Gas for a drone's capsule launcher waits in a small cylindrical chamber. This part closes the chamber's front end and carries the valve that empties it. Datum: the face towards the valve.

- Chamber tube: 60 mm outside, its end face 3 mm from the datum. It has an M56 × 1 thread 11 mm deep, then a smooth 54.2 mm seat from 13.5 mm deep.
- O-ring supplied: 50 × 2 mm.
- Valve: G1/2 female port, 13 mm deep, leading to a 13 mm seat. A sealing washer, 21.5 × 28.6 × 2.5 mm, lies between the valve and the datum face.
- Pressure: 8 bar, 10 bar at the relief valve.
- The part must come out for a new seal, with the tube's outside left clear of tools.
- Room inside the chamber: 30 mm.
- Five a year.

At 10 bar the gas pushes on the 54.2 mm seat with 1 MPa × 2,307 mm² = 2.3 kN. About 5.5 mm of engaged M56 thread carries it at roughly 5 MPa in shear, so a short thread will do. The cap is turned from 6061-T6 bar, with thread, groove and pocket in one chucking.

A 3 mm flange stops on the tube. Beyond the thread a 54.1 mm nose carries the O-ring in a groove 1.65 mm deep from the seat, which squeezes the 2 mm cord by 17%. The ring sits past the thread, so gas never reaches it.

The valve screws onto a spigot 14 mm long, of which 11.5 mm enters the port past the washer. Its 13 mm bore matches the valve's seat. A 46 mm pocket hollows the inside, saving weight and adding gas volume, down to a 7 mm floor. Two 5 mm holes, 36 mm apart and outside the washer, take a pin spanner.

The model, in FreeCAD:

```python
"""Front cap."""

import FreeCAD as App
import Part
from FreeCAD import Vector

BOTH = (-1, 1)
LEAD_IN = 0.5
FLANGE_T = 3
RELIEF_W = 2.5
PLUG_THREAD_Z = 12
PLUG_L = 22
NOSE_PLAY = 0.1
SEAL_Z = 19
SEAL_GLAND = 1.65
SEAL_GROOVE = 2.7
PORT_D = 20.96
PORT_BORE = 13
SPIGOT_L = 14
SPIGOT_ROOT = 18.4
SPIGOT_RELIEF = 4
HOUSING_D = 60
HOUSING_BORE, CAP_THREAD, CAP_POCKET, CAP_FLOOR = 54.2, 56, 46, 7
SPANNER_PITCH, SPANNER_D, SPANNER_DEPTH = 36, 5, 4  # holes for a pin spanner


def outline(points):
    """A closed polygon on the XZ plane; it is the (radius, z) section of a round piece."""
    corners = [Vector(x, 0, z) for x, z in points]
    return Part.Face(Part.makePolygon(corners + corners[:1]))


SPANNER_HOLES = [(0, s * SPANNER_PITCH / 2) for s in BOTH]
SPIGOT = [(PORT_BORE / 2, -SPIGOT_L), (SPIGOT_ROOT / 2, -SPIGOT_L), (PORT_D / 2, (PORT_D - SPIGOT_ROOT) / 2 - SPIGOT_L), (PORT_D / 2, -SPIGOT_RELIEF),
          (SPIGOT_ROOT / 2, -SPIGOT_RELIEF), (SPIGOT_ROOT / 2, 0)]
flange_d = HOUSING_D
thread_d = CAP_THREAD
seat_d = HOUSING_BORE
pocket_d = CAP_POCKET
floor = CAP_FLOOR
port = SPIGOT

r, t, relief, nose, pocket, c = flange_d / 2, thread_d / 2, thread_d / 2 - 0.8, (seat_d - NOSE_PLAY) / 2, pocket_d / 2, LEAD_IN
groove = seat_d / 2 - SEAL_GLAND
groove_low, groove_high = SEAL_Z - SEAL_GROOVE / 2, SEAL_Z + SEAL_GROOVE / 2
section = outline([*port, (r - 1, 0), (r, 1), (r, FLANGE_T), (relief, FLANGE_T), (relief, FLANGE_T + RELIEF_W), (t, FLANGE_T + RELIEF_W), (t, PLUG_THREAD_Z - t + nose),
                   (nose, PLUG_THREAD_Z), (nose, groove_low), (groove, groove_low), (groove, groove_high), (nose, groove_high),
                   (nose, PLUG_L - c), (nose - c, PLUG_L), (pocket + 1, PLUG_L), (pocket, PLUG_L - 1),
                   (pocket, floor), (port[0][0], floor)])
plug = section.revolve(Vector(0, 0, 0), Vector(0, 0, 1), 360)
for x, y in SPANNER_HOLES:
    plug = plug.cut(Part.makeCylinder(SPANNER_D / 2, SPANNER_DEPTH, Vector(x, y, 0)))
    plug = plug.cut(Part.makeCone(SPANNER_D / 2, 0, 0.3 * SPANNER_D, Vector(x, y, SPANNER_DEPTH)))

result = plug
Part.show(result)
```
